One arm of a 220 mm racing quadcopter carries a motor at its end and is clamped flat between plates at its root. Datum: craft centre, x along the arm, in mm.

- Motor at x 110: 28 across, M3 holes on a 16 x 19 cross set at 45 degrees to the arm, room for the shaft end below.
- Thrust: 10 N, square to the flat face.
- M3 screws at (10.0, -0.3), (21.4, 2.4) and (31.0, -0.9).
- Neighbouring arms begin at lines through the centre, 51.4 degrees to one side of x and 38.6 to the other. In a crash the arm mustn't swivel.
- The same piece must fit all four corners.
- A cheap spare, flown outdoors; 12,000 a year.

Being flat and the same on both faces, the arm can be turned over for the opposite hand. I rout it from 4 mm phenolic laminate, which is cheap enough for a spare.

The worst section is at the outer clamp hole, where 16 mm of width is left. The lever is 79 mm, so the stress is 790 / (16 x 4² / 6) = 19 MPa, against about 100 MPa for the material. The motor rises about 2.7 mm at full thrust, which I accept for the price.

The root ends in a right-angled point, set back 0.1 mm from each boundary line. Neighbours so stand 0.2 mm apart and butt together if an arm is knocked sideways. The waist is 16.6 mm wide and widens in hollow curves to a 29 mm pad under the motor. Four radial slots, 5 x 3.1 mm, take both hole spacings of the cross, round a 9 mm shaft hole. There is an 8 mm hole in the tip and a 3 mm one at x 87.

The part in FreeCAD (millimetres):

```python
"""Arm."""

import math
import FreeCAD as App
import Part
from FreeCAD import Vector

ARM_T = 4
M3_CLEAR = 3.2
PLAY = 0.2  # between routed pieces
STACK_PITCH = 30.5  # flight controller standard, M3
INNER_SCREW = (8, 6)
OUTER_SCREW = (24.8, 18.6)
STACK_SCREW = (STACK_PITCH / 2, STACK_PITCH / 2)
WHEELBASE = 220
MOTOR_AT = WHEELBASE / 2
ARM_ANGLE = 38.6  # from the cross axis; 5-inch propellers clear each other and the top plate
ARM_HALF = 8.3
ROOT_HALF, ROOT_END, ROOT_BLEND_END, ROOT_BLEND_R = 10.5, 26, 38, 50
ROOT_GAP, ROOT_R = PLAY, 2  # in a crash the roots butt against each other
PAD_R, PAD_BLEND_R, PAD_BLEND_AT = 14.5, 50, 82
TIP_AT, TIP_R = 126, 6.5
SHAFT_HOLE_D = 9
TIP_HOLE_AT, TIP_HOLE_D = 123, 8
TIE_HOLE_AT, TIE_HOLE_D = 87, 3
MOTOR_SLOT_AT, MOTOR_SLOT_L, MOTOR_SLOT_W = 8.75, 5, 3.1  # 22-series motor base: M3 on a 16 x 19 cross

Z = Vector(0, 0, 1)


def rounded(corners):
    """A polygon of corners (x, y, radius)."""
    points = [Vector(x, y, 0) for x, y, _ in corners]
    arcs = []
    for i, (_, _, radius) in enumerate(corners):
        corner = points[i]
        if not radius:
            arcs.append((corner, None, corner))
            continue
        back = (points[i - 1] - corner).normalize()
        ahead = (points[(i + 1) % len(points)] - corner).normalize()
        half = back.getAngle(ahead) / 2
        setback = radius / math.tan(half)
        middle = corner + (back + ahead).normalize() * (radius / math.sin(half) - radius)
        arcs.append((corner + back * setback, middle, corner + ahead * setback))
    edges = []
    for (start, middle, end), (onward, _, _) in zip(arcs, arcs[1:] + arcs[:1]):
        if middle is not None:
            edges.append(Part.Arc(start, middle, end).toShape())
        edges.append(Part.LineSegment(end, onward).toShape())
    return Part.Face(Part.Wire(edges))


def outline(circles):
    """An outline of arcs and their common tangents, anticlockwise round circles (x, y, radius). A negative radius is a hollow."""
    following = circles[1:] + circles[:1]
    tangents = []
    for (x0, y0, r0), (x1, y1, r1) in zip(circles, following):
        heading = math.atan2(y1 - y0, x1 - x0) - math.asin((r1 - r0) / math.hypot(x1 - x0, y1 - y0))
        out = Vector(math.sin(heading), -math.cos(heading), 0)
        tangents.append((Vector(x0, y0, 0) + out * r0, Vector(x1, y1, 0) + out * r1))
    edges = []
    for (start, end), (onward, _), (x, y, r) in zip(tangents, tangents[1:] + tangents[:1], following):
        chord = onward - end
        middle = Vector(x, y, 0) + Vector(chord.y, -chord.x, 0).normalize() * r
        edges.append(Part.LineSegment(start, end).toShape())
        edges.append(Part.Arc(end, middle, onward).toShape())
    return Part.Face(Part.Wire(edges))


def hole(at, diameter):
    """A cutter through the arm."""
    return Part.makeCylinder(diameter / 2, ARM_T, at)


slope = math.tan(math.radians(ARM_ANGLE))
turn = App.Rotation(Z, -ARM_ANGLE)
point = turn.multVec(Vector(ROOT_GAP / 2, ROOT_GAP / 2, 0))
root = [
    (PAD_BLEND_AT, ARM_HALF, 0),
    (ROOT_BLEND_END, ARM_HALF, ROOT_BLEND_R),
    (ROOT_END, ROOT_HALF, ROOT_BLEND_R),
    (point.x + (ROOT_HALF - point.y) * slope, ROOT_HALF, ROOT_R),
    (point.x, point.y, ROOT_R),
    (point.x + (ROOT_HALF + point.y) / slope, -ROOT_HALF, ROOT_R),
    (ROOT_END, -ROOT_HALF, ROOT_BLEND_R),
    (ROOT_BLEND_END, -ARM_HALF, ROOT_BLEND_R),
    (PAD_BLEND_AT, -ARM_HALF, 0),
]
pad = [
    (PAD_BLEND_AT - ARM_HALF, 0, ARM_HALF),
    (PAD_BLEND_AT, -ARM_HALF - PAD_BLEND_R, -PAD_BLEND_R),
    (MOTOR_AT, 0, PAD_R),
    (TIP_AT, 0, TIP_R),
    (MOTOR_AT, 0, PAD_R),
    (PAD_BLEND_AT, ARM_HALF + PAD_BLEND_R, -PAD_BLEND_R),
]
arm = rounded(root).extrude(Z * ARM_T)
arm = arm.fuse(outline(pad).extrude(Z * ARM_T)).removeSplitter()

reach = (MOTOR_SLOT_L - MOTOR_SLOT_W) / 2
slot = outline([
    (MOTOR_SLOT_AT - reach, 0, MOTOR_SLOT_W / 2),
    (MOTOR_SLOT_AT + reach, 0, MOTOR_SLOT_W / 2),
]).extrude(Z * ARM_T)
cutters = [hole(Vector(MOTOR_AT, 0, 0), SHAFT_HOLE_D)]
for angle in (45, 135, 225, 315):
    cutters.append(slot.rotated(Vector(0, 0, 0), Z, angle).translated(Vector(MOTOR_AT, 0, 0)))
cutters.append(hole(Vector(TIP_HOLE_AT, 0, 0), TIP_HOLE_D))
cutters.append(hole(Vector(TIE_HOLE_AT, 0, 0), TIE_HOLE_D))
for x, y in (INNER_SCREW, STACK_SCREW, OUTER_SCREW):
    cutters.append(hole(turn.multVec(Vector(x, y, 0)), M3_CLEAR))

result = arm.cut(cutters)
Part.show(result)
```
